Between the rolling steel ball at a robot car's nose and the deck above it, something must carry the load and let the ball turn easily.

- Ball: 10 mm in diameter, its top 4.9 mm below the deck's flat underside.
- A fixed cup surrounds both; its bore is 10.3 mm across at the ball's middle and slightly wider above.
- Load: up to 50 N, when a child leans on the nose; otherwise well under 1 N while rolling.
- Dry, indoors, with some dust; no grease, since the car runs on paper mats.
- It is laid loose on the ball at assembly and must find its own place.
- 5,000 a year.

Running dry against steel points to acetal, injection moulded.

The face toward the ball is a dish of 5.3 mm radius, a little flatter than the ball's 5 mm. It touches at the pole only, where it presses on the ball with no more than the load. The drag there has the ball's full 5 mm as its lever when the car rolls, but a ring of contact lower down would wedge on the ball, press harder and drag more. Under 50 N the contact grows to about 1 mm in radius, so the mean pressure is 50 / (π × 1²) = 16 MPa. On a flat face the contact would be 0.39 mm in radius and see over 100 MPa, which dents acetal.

The dish also centres the seat on the ball. So the outside can be 8.8 mm, clear of the cup by at least 0.7 mm all round, and the gate's mark on the side of the upper rim touches nothing.

Behind the dish the seat is hollow, with walls of about 1.4 mm, so it doesn't sink as it cools. Its upper rim spreads the load on the deck.

CAD program (build123d, mm):

```python
"""Ball seat. A hollow plug between ball and board that takes the nose's weight. Its dish is flatter than the ball and bears at the pole only. Drawn about the ball's centre, with the deck toward +z."""

from math import radians, sqrt, tan
from build123d import *

DRAFT = 1
LEAN = tan(radians(DRAFT))
TYRE_R = 21.5
MOTOR_H = 10
PCB_T = 1.6
DECK = TYRE_R - MOTOR_H / 2
BELLY = DECK - PCB_T
BALL_D = 10
BALL_PLAY = 0.15
SEAT_WALL = 1.4
SEAT_D = 8.8  # the ball centres the seat by its dish, so its rim and its gate's vestige stand clear of the cup

top, ball, outside = BELLY - BALL_D / 2, BALL_D / 2, SEAT_D / 2
dish, mouth, inside = ball + 2 * BALL_PLAY, outside - 1, outside - SEAT_WALL
centre, shell = ball - dish, dish + SEAT_WALL
end = centre + sqrt(dish ** 2 - mouth ** 2)
with BuildPart() as seat:
    with BuildSketch(Plane.XZ):
        with BuildLine():
            valley = (inside - 0.1, centre + sqrt(shell ** 2 - (inside - 0.1) ** 2))
            RadiusArc((0, ball), (mouth, end), dish)
            Polyline((mouth, end), (outside - (top - end) * LEAN, end), (outside, top), (inside, top), valley)
            RadiusArc(valley, (0, ball + SEAT_WALL), -shell)
            Line((0, ball + SEAT_WALL), (0, ball))
        make_face()
    revolve(axis=Axis.Z)

result = seat.part
```
